Two folding arms of a toy drone must click into place, folded and open. I need the spring that does it for a pair, 200,000 a year.

Datum: midway between the arms' upright hinge axes, at the spring's underside. The hinges stand at (±19, 0). Each arm has a round root, 8.5 mm across at this level, with notches 0.9 deep whose flanks lean 55° from the radius. A notch comes to rest facing inward, 17° toward +y from the line joining the hinges, and stops 3° short of centre so that the spring keeps pushing the arm home. Hold each arm with 0.02 N·m and let it go below 0.05.

Two posts, 3.5 mm across and 2.5 high, stand at (±6, -13.5), drilled for 1.7 mm screws with 3.2 mm heads. A circuit board limits the height to 4.8 mm over the moving part. The hinges are greased, and the spring stays loaded for years.

A nose that rubs on plastic suits acetal, which is slippery but slackens under lasting load. So the bar and both fingers are a U of hard stainless spring strip, and the noses and two mounting eyes are acetal, moulded on. That keeps the spring in one piece, where bare steel springs would need separate mounts.

The strip is 0.8 mm thick and 3.6 high. Acetal does not stick to steel, so it runs through a 1.2 mm hole in the strip at each nose and eye. It stands 0.4 mm above and below the strip, 4.4 mm high in all, so the circuit board would meet plastic before steel. Each nose has a 0.7 mm radius and is drawn 1.05 mm into the notch. Finger and bar bend together, and the eyes can turn on their posts: at an estimated 4.8 N/mm a nose presses with 5 N.

Leaving the notch lifts the nose another 0.6 mm, so the force is 4.8 × 1.65 = 8 N. At the eyes, 19.5 mm from its line, that makes 156 N·mm on the 0.256 mm³ section that the hole leaves: about 610 MPa, and 380 at rest. Strip with a tensile strength of at least 1300 MPa bears this for years with little loss.

The 5 N act 4.35 mm from the hinge on a flank that gives 5 × 4.35 × tan 38° = 17 N·mm, or about 0.02 N·m with friction. A spring all of acetal would not hold the arms for years: under lasting load it loses about half its force, which leaves 0.01 N·m, half of what is asked. Twice the preload would take more than 0.05 to let go when new. The steel keeps the 0.02.

An arm pulls hardest when the notch's edge reaches the nose, 0.36 mm up and 4.72 mm from the hinge, where the flank's 38° have become 43°. Even if the screws keep the eyes from turning, which stiffens the spring to 7.8 N/mm, the force there is 5 + 7.8 × 0.36 = 7.8 N. With 6° for friction the arm lets go at 7.8 × 4.72 × tan 49° = 42 N·mm, below the 0.05 N·m allowed.

The 5.6 mm eyes fit over the posts and bear on their tops, so the screws clamp a 1.3 mm ledge and the posts take the side load. A bevel under each nose lets the spring drop in past the roots.

The model, in FreeCAD, joins steel and acetal in one solid; `make_strip` gives the steel U alone:

```python
"""Detent spring."""

import math
import FreeCAD as App
import Part
from FreeCAD import Vector

DRAFT, SLIGHT = math.tan(math.radians(1)), math.tan(math.radians(0.6))  # of the arms' roots; of the spring
CLEAR = 1.9
WELL = 3.6
HINGE_X = 19
ROOT_LOW = 3.8
DRUM_D = 8.6
NOTCH, NOTCH_FLANK, NOTCH_BEYOND = 0.9, 55, 3  # depth, degrees from the radius, degrees past each stop
SPRING_BAR, SPRING_EYE, SPRING_HIGH = -16.4, (6, -13.5), 4.4
EYE_D, EYE_POST, EYE_LOW, EYE_TOP = 5.6, 3.5, 2.5, 3.8
FINGER_X, SLEEVE_T, SLEEVE_FOOT, FINGER_END = 13.7, 2, -3.2, 2.4  # the acetal round the end of each finger
STRIP_X, STRIP_T, STRIP_LOW, STRIP_TOP, STRIP_END, BEND = 12.7, 0.8, 0.4, 4, 1.6, 2.5  # hard stainless spring strip; inner radius of its bends
LOCK_D, LOCK_Y = 1.2, -0.8  # holes in the strip that the acetal runs through
GRIP_HALF, GRIP_WALL = 2.4, 0.7  # an eye's hold on the strip: half its width, and the acetal behind the strip
NOSE_WAY, NOSE_R, NOSE_FLANK, PRELOAD = 163, 0.7, 40, 1.05
NOTCH_R = DRUM_D / 2 - ROOT_LOW * DRAFT - NOTCH


def polar(r, degrees):
    return r * math.cos(math.radians(degrees)), r * math.sin(math.radians(degrees))


def pair(x, y, *rest):
    """A point and its twin across the middle plane."""
    return [(x, y, *rest), (-x, y, *rest)]


def twin(solid):
    return [solid, solid.mirror(Vector(0, 0, 0), Vector(1, 0, 0))]


def both(half):
    """A symmetric outline from its +x half."""
    return [*half, *[(-p[0], *p[1:]) for p in half[::-1] if p[0]]]


def outline(points, z=0.0, inset=0.0):
    """A closed wire at height z through corners (x, y) or (x, y, radius), moved in by inset."""
    if sum(a[0] * b[1] - a[1] * b[0] for a, b in zip(points, [*points[1:], points[0]])) < 0:
        points = points[::-1]
    runs = []
    for before, p, after in zip([points[-1], *points], points, [*points[1:], points[0]]):
        u = Vector(p[0] - before[0], p[1] - before[1], 0).normalize()
        v = Vector(after[0] - p[0], after[1] - p[1], 0).normalize()
        corner = Vector(p[0], p[1], z) + Vector(-u.y - v.y, u.x + v.x, 0) * (inset / (1 + u.dot(v)))
        if len(p) > 2 and p[2]:
            half, r = math.acos(u.dot(v)) / 2, max(p[2] - math.copysign(1, u.cross(v).z) * inset, 0.2)
            reach = r * math.tan(half)
            runs.append([corner - u * reach, corner + (v - u).normalize() * (r / math.cos(half) - r), corner + v * reach])
        else:
            runs.append([corner])
    edges = []
    for run, following in zip(runs, [*runs[1:], runs[0]]):
        if len(run) > 1:
            edges.append(Part.Arc(*run).toShape())
        edges.append(Part.LineSegment(run[-1], following[0]).toShape())
    return Part.Wire(edges)


def prism(points, low, high):
    """An outline raised from low to high."""
    return Part.Face(outline(points, low)).extrude(Vector(0, 0, high - low))


def drafted(points, wide, narrow, slope=DRAFT):
    """An outline that is true at the height wide and draws in toward the height narrow."""
    return Part.makeLoft([outline(points, wide), outline(points, narrow, abs(narrow - wide) * slope)], True, True)


def turned(*levels):
    """A round solid about z through levels (z, diameter)."""
    rim = [Vector(0, 0, levels[0][0]), *[Vector(0, -d / 2, z) for z, d in levels], Vector(0, 0, levels[-1][0])]
    return Part.Face(Part.makePolygon([*rim, rim[0]])).revolve(Vector(0, 0, 0), Vector(0, 0, 1), 360)


def post(d, tip, root):
    """A boss of diameter d at its tip, or the pin for a hole, with its draft."""
    return turned((tip, d), (root, d + 2 * abs(root - tip) * SLIGHT))


def make_strip():
    """The steel U, with the holes that lock the acetal to it"""
    t, middle = STRIP_T / 2, (STRIP_LOW + STRIP_TOP) / 2
    half = [(STRIP_X + t, SPRING_BAR - t, BEND + STRIP_T), (STRIP_X + t, STRIP_END), (STRIP_X - t, STRIP_END), (STRIP_X - t, SPRING_BAR + t, BEND)]
    strip = prism(both(half), STRIP_LOW, STRIP_TOP)
    for x, _ in pair(*SPRING_EYE):
        strip = strip.cut(Part.makeCylinder(LOCK_D / 2, 2 * STRIP_T, Vector(x, SPRING_BAR - STRIP_T, middle), Vector(0, 1, 0)))
    for x, y in pair(STRIP_X, LOCK_Y):
        strip = strip.cut(Part.makeCylinder(LOCK_D / 2, 2 * STRIP_T, Vector(x - STRIP_T, y, middle), Vector(1, 0, 0)))
    return strip


def make_detent_spring():
    """Two steel fingers whose acetal noses click into the notches of a pair of arms"""
    sin = lambda degrees: math.sin(math.radians(degrees))
    seated = (NOTCH_R * sin(NOTCH_FLANK) + NOSE_R) / sin(NOTCH_FLANK - NOTCH_BEYOND)  # from the hinge to the middle of the nose's round
    tip = Vector(HINGE_X, 0, 0) + Vector(*polar(seated - PRELOAD - NOSE_R / sin(NOSE_FLANK), NOSE_WAY), 0)
    fore, aft = (math.tan(math.radians(180 - NOSE_WAY + way * NOSE_FLANK)) for way in (-1, 1))
    nose = [(FINGER_X, SLEEVE_FOOT), (FINGER_X, tip.y + (tip.x - FINGER_X) * fore, 1), (tip.x, tip.y, NOSE_R), (tip.x - (FINGER_END - tip.y) / aft, FINGER_END),
            (FINGER_X - SLEEVE_T, FINGER_END, 0.8), (FINGER_X - SLEEVE_T, SLEEVE_FOOT)]
    grip = both([(GRIP_HALF, 0), (GRIP_HALF, SPRING_BAR - STRIP_T / 2 - GRIP_WALL - SPRING_EYE[1])])

    added = twin(drafted(nose, 0, SPRING_HIGH, slope=-SLIGHT))
    removed = []
    lead_in = turned((0, 2 * seated - 2 * NOSE_R + 0.8), (1.6, 2 * (seated - NOSE_R - PRELOAD) - 0.2))  # lead-in of the nose
    for place in pair(HINGE_X, 0, 0):
        removed.append(lead_in.translated(Vector(*place)))

    eye = post(EYE_D, 0, SPRING_HIGH)
    hold = drafted(grip, 0, SPRING_HIGH, slope=-SLIGHT)
    bore = turned((0, EYE_POST + 0.7), (0.3, EYE_POST + 0.15), (EYE_LOW, EYE_POST + 0.1), (EYE_LOW, CLEAR), (EYE_TOP, CLEAR), (EYE_TOP, WELL), (SPRING_HIGH, WELL))
    for place in pair(*SPRING_EYE, 0):
        added += [eye.translated(Vector(*place)), hold.translated(Vector(*place))]
        removed.append(bore.translated(Vector(*place)))

    spring = make_strip().multiFuse(added).removeSplitter()
    for tool in removed:
        spring = spring.cut(tool)
    return spring.removeSplitter()


result = make_detent_spring()
Part.show(result)
```
